Design the upright of a low pedestal that carries a six-axis robot arm on a steel deck.

- It stands between two horizontal plates with 158.8 mm between their faces. The lower plate is 320 mm square, the upper one 220 mm square. All share one vertical axis.
- The upper plate takes the arm's foot with four M8 screws and two 6 mm dowels on a 144 mm circle. Keep the space beneath them free.
- The lower plate is held by four M12 screws at the corners of a 270 mm square, which a key must reach from above.
- A 50 mm hole runs through the middle of both plates and must stay open.
- The arm loads it with up to 433 N m of tipping and 433 N m of twist, in any direction, reversing all day.
- The hand works up to 1.5 m out, so stiffness counts more than strength.
- 20 a year.

Tipping comes from every side and there is twist as well, so a round tube suits better than ribs or a square post. Mild steel welds to both plates, and the part needs only two square saw cuts, 158.8 mm apart.

The tube is 177.8 mm across with a 6.35 mm wall. Its 165.1 mm bore clears the 144 mm screw circle and the cable hole. Outside, 21 mm of the upper plate is left all round for a fillet weld, and the lower plate's screws stay in the open.

With a section modulus of 141,600 mm³, 433 N m gives 3 MPa. The tilt is ML/EI = 433,000 x 158.8 / (210,000 x 12.6 million) = 0.026 mrad. At 1.5 m that moves the hand by under 0.04 mm.

The part in CadQuery (millimetres):

```python
"""Pedestal tube."""

import cadquery as cq

DECK_T = 19.05
BEARER_H = 19.05
Z0 = BEARER_H + DECK_T  # top of the deck
SHOULDER_Z = 425
PORT_Z = -70
COLLAR = 35
FOOT_H = 85
ARM_FOOT_Z = SHOULDER_Z + PORT_Z - COLLAR - FOOT_H
PEDESTAL_T = 19.05
PEDESTAL_TUBE = 177.8
PEDESTAL_WALL = 6.35

tube = (
    cq.Workplane("XY")
    .circle(PEDESTAL_TUBE / 2)
    .circle(PEDESTAL_TUBE / 2 - PEDESTAL_WALL)
    .extrude(ARM_FOOT_Z - Z0 - 2 * PEDESTAL_T)
)

result = tube
```
